Requirements for a rib that ties a rotor hoop to the keel of an electric multirotor. It lies in the wash below a two-bladed propeller.
- Keel end: a 40 mm round tube on the craft's centre line. It slopes 10° fore and aft at this point, rising toward the craft's nearer end.
- Hoop end: a 40 mm round tube that runs level fore and aft. Its axis is 745 mm outboard of the keel's and 124 mm higher.
- Pull along the rib: up to 4.7 kN at full lift.
- Propeller speed: 2850 rpm in hover and 3700 rpm at most. The rib must not resonate with the passing blades.
- The neighbours are 6061 aluminium; the frame is welded, then aged.

The same piece serves at two opposite corners, rear right and front left, so 20 are needed a year.

Strength does not settle this rib; the blades do. They pass at 2 x 2850/60 = 95 Hz in hover and 123 Hz at top speed. A 20 x 1.5 tube could carry the pull, but on pinned ends over 755 mm it rings at about 92 Hz, right at hover, and partly fixed ends could lift it into the range above. A 32 x 1.5 tube rings at about 150 Hz, above the whole range, and welded ends raise that further.

The pull of 4.7 kN over 144 mm² is then 33 MPa, so the wall can stay at 1.5 mm. The material is 6061, to weld to keel and hoop.

The tube is straight, sawn, and notched at both ends with a 40 mm hole saw. The keel slopes by 10° and the hoop's tube is level, so the two notches are turned against each other. That makes the rib handed: it fits two diagonal corners and not the other two. The ends are sawn short of the neighbours' axes, which leaves no feather edges.

The model, in CadQuery:

```python
"""Lower rib right."""

import cadquery as cq

LIGHT, MEDIUM, RIB = (40, 2), (40, 2.5), (32, 1.5)  # outside, wall
LIFT_Y, HOOP_Z = 745, 710  # centre of a rotor hoop
HOOP_B = 230  # its half height
END_X, RIB_X = 2463, 1520
KEEL = [(1400, 335), (END_X, 520)]
SET_BACK = 14  # how far short of its node an end is sawn, so that the notch has no feather edge

(x0, z0), (x1, z1) = KEEL
KEEL_NODE = cq.Vector(RIB_X, 0, z0 + (z1 - z0) * (RIB_X - x0) / (x1 - x0))
HOOP_NODE = cq.Vector(RIB_X, LIFT_Y, HOOP_Z - HOOP_B)
keel_axis = cq.Vector(x1 - x0, 0, z1 - z0).normalized()
hoop_axis = cq.Vector(1, 0, 0)

# The tube's own axes: x along its run, z along its first notch.
run = HOOP_NODE - KEEL_NODE
along = run.normalized()
plane = cq.Plane(origin=KEEL_NODE, xDir=along, normal=keel_axis - along * keel_axis.dot(along))

d, wall = RIB
result = (
    cq.Workplane("YZ", origin=(SET_BACK, 0, 0))
    .circle(d / 2)
    .circle(d / 2 - wall)
    .extrude(run.Length - 2 * SET_BACK)
)

# Notches: centre, direction, diameter
for at, axis, saw in (
    (cq.Vector(0, 0, 0), keel_axis, LIGHT[0]),
    (cq.Vector(run.Length, 0, 0), hoop_axis, MEDIUM[0]),
):
    direction = plane.toLocalCoords(KEEL_NODE + axis)
    notch = cq.Workplane(cq.Plane(origin=at, normal=direction)).circle(saw / 2).extrude(3 * d, both=True)
    result = result.cut(notch)
```
